A cloth rain cover on a field robot would sag onto the computers at its rear edge. This part holds three of its folds up from inside.

Datum: a 6.6 mm hole in the 3 mm deck, at the deck's top; x to the right, y forward, z up, in mm.

- The second fixing is a 6.6 mm slot at (249, -11), with 2.5 mm of travel each way along the line to the first hole.
- The cloth's inner face passes (-2, -5, 148), (107, -24, 117) and (249, -17, 148). The support must run at most 25 mm inside it at each of these points.
- No edge may chafe the cloth.
- Wind and rain press with about 20 N in all.
- Damp air; there is no access for repainting.
- 10 are needed each year.

One bent rod can stand in both holes and pass under all three folds, with a round surface for the cloth. I use 6 mm stainless 304: it needs no coating that the cloth could rub off, and its ends take an M6 thread directly, with a nut above the deck and one below.

20 N in the middle of a 250 mm span gives at most 1.25 N m, or 59 MPa in a 6 mm rod. Wind from behind loads the feet more: 10 N on each leg, 140 mm above the deck, gives 1.4 N m, or 131 MPa in the 4.77 mm core of the M6 thread. Soft 304 yields at about 200 MPa, so the rod holds.

The two legs rise straight from the holes, so the nuts sit flat. Between them the rod dips about 25 mm to follow the lower middle fold. That makes three bends, all with a centre-line radius of 18 mm, three times the rod, so one bending former does them all. The ends reach 15 mm below the deck's top for the lower nuts.

The model, in build123d:

```python
"""Rear cover bow, drawn in the robot's coordinates: the brief's datum lies at about (-245, -257, 1128)."""

import math
from build123d import *

RAIL = 40
RAIL_Z = (965, 1105)
SHEET_T = 3
DECK_Z = RAIL_Z[1] + RAIL / 2 + SHEET_T
PEAK = (0, 90, 1420)
PEAK_R = 24
COVER_FOLDS = [
    (332, 150, 312, 150, 1345, 8), (322, 360, 296, 326, 1330, 0), (150, 372, 150, 342, 1300, 14), (-120, 372, -120, 342, 1288, 14),
    (-324, 364, -306, 326, 1290, -4), (-334, 210, -314, 200, 1272, 14), (-332, 30, -310, 30, 1232, 4), (-334, -150, -308, -140, 1204, 22),
    (-300, -306, -250, -268, 1282, -12), (-160, -320, -140, -288, 1250, 20), (10, -314, 4, -282, 1282, -4), (180, -200, 160, -172, 1312, 14),
    (324, -62, 304, -30, 1374, -2),
]
BOWS = {"Right cover bow": (11, 12, 0, 1), "Front cover bow": (2, 3, 4, 5, 6), "Rear cover bow": (8, 9, 10)}  # the folds whose shoulders each carries
BOW_D = 6
BOW_BEND = 18
BOW_UNDER = 7
BOW_FOOT = 15
Z = Vector(0, 0, 1)


def cover_fold(number):
    """A line on the inside of the cloth: up from the deck, over the shoulder, and on to the peak."""
    x, y, *shoulder, sag = COVER_FOLDS[number]
    peak, foot, shoulder = Vector(PEAK), Vector(x, y, DECK_Z), Vector(*shoulder)
    top = peak + Vector(x - peak.X, y - peak.Y).normalized() * PEAK_R
    up, over = shoulder - foot, top - shoulder
    below, beyond = shoulder - up.normalized() * 40, shoulder + over.normalized() * 45
    return [Edge.make_line(foot, below), Edge.make_bezier(below, shoulder, beyond), Edge.make_bezier(beyond, (beyond + top) / 2 - Z * 2 * sag, top)]


def bow_corners(name):
    """A bow's centre line: up through the deck, along under its shoulders, and down again."""
    shoulders = [cover_fold(number)[1] for number in BOWS[name]]
    ridge = [bend @ 0.5 + (bend % 1 - bend % 0).normalized() * BOW_UNDER for bend in shoulders]
    first, last = (Vector(p.X, p.Y, DECK_Z - BOW_FOOT) for p in (ridge[0], ridge[-1]))
    return [first, *ridge, last]


name = "Rear cover bow"

corners = bow_corners(name)
with BuildPart() as bow:
    with BuildLine() as path:
        start = corners[0]
        for a, b, c in zip(corners, corners[1:], corners[2:]):
            before, after = (b - a).normalized(), (c - b).normalized()
            lead = BOW_BEND * math.tan(math.radians(before.get_angle(after) / 2))
            Line(start, b - before * lead)
            start = b + after * lead
            TangentArc(b - before * lead, start, tangent=before)
        Line(start, corners[-1])
    with BuildSketch(Plane(corners[0])) as wire:
        Circle(BOW_D / 2)
    sweep(wire.sketch, path.wire())

result = bow.part
```
